Design the shaft that carries the drive across a pallet vehicle to a wheel on each side. Positions are from the vehicle's middle. Two sealed bearings, bore 25 and 12 wide, have their outer faces at −248 and −142. Between them a bevel gear's hub, bore 25 with an 8 mm keyway, lies from −236 to −206. At both ends a coupling hub with the same bore and keyway lies from 311.5 to 332.5, and its floating disc begins right behind it.

The couplings accept 2 mm of offset. Up to 82 N m enters at the bevel gear, at 200 rpm and in both directions, and might all leave at one end. Everything must slide on from the ends. A sleeve then fills the room between the gear's hub and the bearing at −142, a set collar outside each bearing keeps the shaft from shifting, and retaining compound holds the bearings' inner rings on it. Quantity: 300 a year.

Since every neighbour has a 25 mm bore and must slide on, the shaft is plain, 24.98 in diameter from end to end, with no shoulders. That allows C45 inch bar to be faced to 665 mm, keyseated and ground centreless. It stops flush with the coupling hubs and leaves the discs free.

Three keyseats, 8 wide and 4 deep, lie in one line: 25 long under the bevel gear and 18 long at each end. With the full 82 N m through one of them, taking the section as a 21 mm round, the stress is 16 × 82 000 / (π × 21³) = 45 MPa.

Both bearings sit near one side, so 474 mm overhangs. The free end sinks only about 0.1 mm under its own weight and the coupling hub's, which the coupling takes up. A third bearing isn't needed.

The model, in build123d:

```python
"""Cross shaft."""

from build123d import *

SIDE_D = 112
SIDE_Z = SIDE_D / 2
LEAD_IN = 0.5
SLIP = 0.02
TRAVEL_AT = (-186, SIDE_Z)
SHAFT_D = 25
BEVEL_FRONT = (28, 20)
COUPLING_Y = 341
COUPLING_HUB = 21
COUPLING_GAP = 17
KEYS = {20: (6, 6, 3.5, 2.8), 25: (8, 7, 4, 3.3), 35: (10, 8, 5, 3.3)}  # DIN 6885 by shaft: width, height, depth in shaft and hub


def half_section(*turns):
    """Half the section of a round piece, from corners (radius, z) or (radius, z, chamfer)."""
    points = []
    for before, here, after in zip(turns[-1:] + turns[:-1], turns, turns[1:] + turns[:1]):
        corner = Vector(*here[:2])
        if len(here) == 2:
            points.append(corner)
        else:
            points += [corner + (Vector(*other[:2]) - corner).normalized() * here[2] for other in (before, after)]
    with BuildSketch(Plane.XZ) as section:
        Polygon(*points, align=None)
    return section.sketch


def shaft_for(d):
    """The diameter of a shaft onto which a ring or hub of d slides."""
    return round(d - SLIP, 2)


def keyseats(d, seats):
    """Round-ended keyseats on the +x side of a shaft along z, each (middle, length)."""
    width, _, depth, _ = KEYS[d]
    with BuildSketch(Plane.YZ.offset(d / 2 - depth)) as slots:
        for middle, length in seats:
            with Locations((0, middle)):
                SlotOverall(length, width, rotation=90)
    return slots.sketch


COUPLING_KEY = (COUPLING_Y + (COUPLING_GAP + COUPLING_HUB) / 2, 18)
BEVEL_KEY = (TRAVEL_AT[0] - BEVEL_FRONT[1] - 15, 25)
CROSS_SHAFT_KEYS = [BEVEL_KEY] + [(side * (2 * COUPLING_Y - COUPLING_KEY[0]), COUPLING_KEY[1]) for side in (1, -1)]

r, end = shaft_for(SHAFT_D) / 2, COUPLING_Y - COUPLING_GAP / 2
with BuildPart() as shaft:
    revolve(half_section((0, -end), (r, -end, LEAD_IN), (r, end, LEAD_IN), (0, end)))
    extrude(keyseats(SHAFT_D, CROSS_SHAFT_KEYS), amount=SHAFT_D, mode=Mode.SUBTRACT)

result = shaft.part
```
